A navigation laser stands on top of a pallet robot's console. Please design what carries it; 200 a year.

From the floor under the robot's middle, x forward: the console's top is 2 mm sheet at z 575 with its rear edge at x 455. The laser's underside must be level at z 612, centred on x 478, y 0. It is 65 mm square and weighs about 0.3 kg. Its four tapped M4 holes, 8 deep, are at x 466 and 496, y ±24, and its lead leaves downward at x 481 through an 8 mm way.

A guard for the laser fixes to your part's rear face, which must be at x 420, by two M4 screws at y ±14, z 594. Someone may push that guard with 200 N at z 718. Pallet loads come up to x 410, and nothing may reach them. The laser must not shift in use, as its position is calibrated.

The laser needs a flat, level seat that stays put, so I mill the base from one block of 6061-T6 instead of bending a bracket that could spring.

It has two steps. The foot is 94 x 170 x 18 mm and spreads over the thin console sheet. The upper part, 94 x 96 x 19 mm, brings the seat to z 612. Both start at x 420, overhanging the console by 35 mm, so the face for the guard is 10 mm clear of the load.

Four M5 screws go through the foot's wings at y ±66, outside the laser, and can be reached from above. A 200 N push rearward tips the base about the console's edge with 200 x 143 = 29 N m. The front pair, 49 mm from that edge, would hold it with about 290 N each.

The laser's own screws come up from under the console through the full 37 mm and clamp sheet, base and laser together. An 8 mm hole takes the lead. The guard's M4 threads are 9 mm deep in the rear face.

CAD program (FreeCAD, mm):

```python
"""Laser base."""

import FreeCAD as App
import Part
from FreeCAD import Vector

X = Vector(1, 0, 0)
Z = Vector(0, 0, 1)
CONSOLE_Z = 575
LASER_X, MAST_X, MAST_Y, MAST_Z = 478, (420, 514), (85, 48), (593, 612)
MAST_SCREWS = [(x, y) for x in (472, 504) for y in (-66, 66)]
LASER_SCREWS = [(LASER_X + dx, y) for dx in (-12, 18) for y in (-24, 24)]
LASER_LEAD = (LASER_X + 3, 8)  # place and size of the way for its lead
HOOD_SCREWS = [(y, 594) for y in (-14, 14)]
PITCH = {3: 0.5, 4: 0.7, 5: 0.8, 6: 1, 8: 1.25, 12: 1.75}
CLEAR = {3: 3.4, 4: 4.5, 5: 5.5, 6: 6.6, 8: 9}


def block(x0, x1, y0, y1, z0, z1, r):
    box = Part.makeBox(x1 - x0, y1 - y0, z1 - z0, Vector(x0, y0, z0))
    upright = [e for e in box.Edges if e.BoundBox.ZLength > (z1 - z0) / 2]
    return box.makeFillet(r, upright)


def drill(d, starts, way, depth):
    return [Part.makeCylinder(d / 2, depth, Vector(*p), way) for p in starts]


def tapped(d, starts, way, depth):
    """Blind threads, with their tap drill three pitches deeper."""
    return drill(d, starts, way, depth) + drill(d - PITCH[d], starts, way, depth + 3 * PITCH[d])


MAST_R = 6

base = block(*MAST_X, -MAST_Y[0], MAST_Y[0], CONSOLE_Z, MAST_Z[0], MAST_R)
base = base.fuse(block(*MAST_X, -MAST_Y[1], MAST_Y[1], *MAST_Z, MAST_R)).removeSplitter()

holes = drill(CLEAR[4], [(x, y, CONSOLE_Z) for x, y in LASER_SCREWS], Z, MAST_Z[1] - CONSOLE_Z)
holes += drill(CLEAR[5], [(x, y, CONSOLE_Z) for x, y in MAST_SCREWS], Z, MAST_Z[0] - CONSOLE_Z)
holes += drill(LASER_LEAD[1], [(LASER_LEAD[0], 0, CONSOLE_Z)], Z, MAST_Z[1] - CONSOLE_Z)
holes += tapped(4, [(MAST_X[0], y, z) for y, z in HOOD_SCREWS], X, 9)

result = base.cut(holes).removeSplitter()
Part.show(result)
```
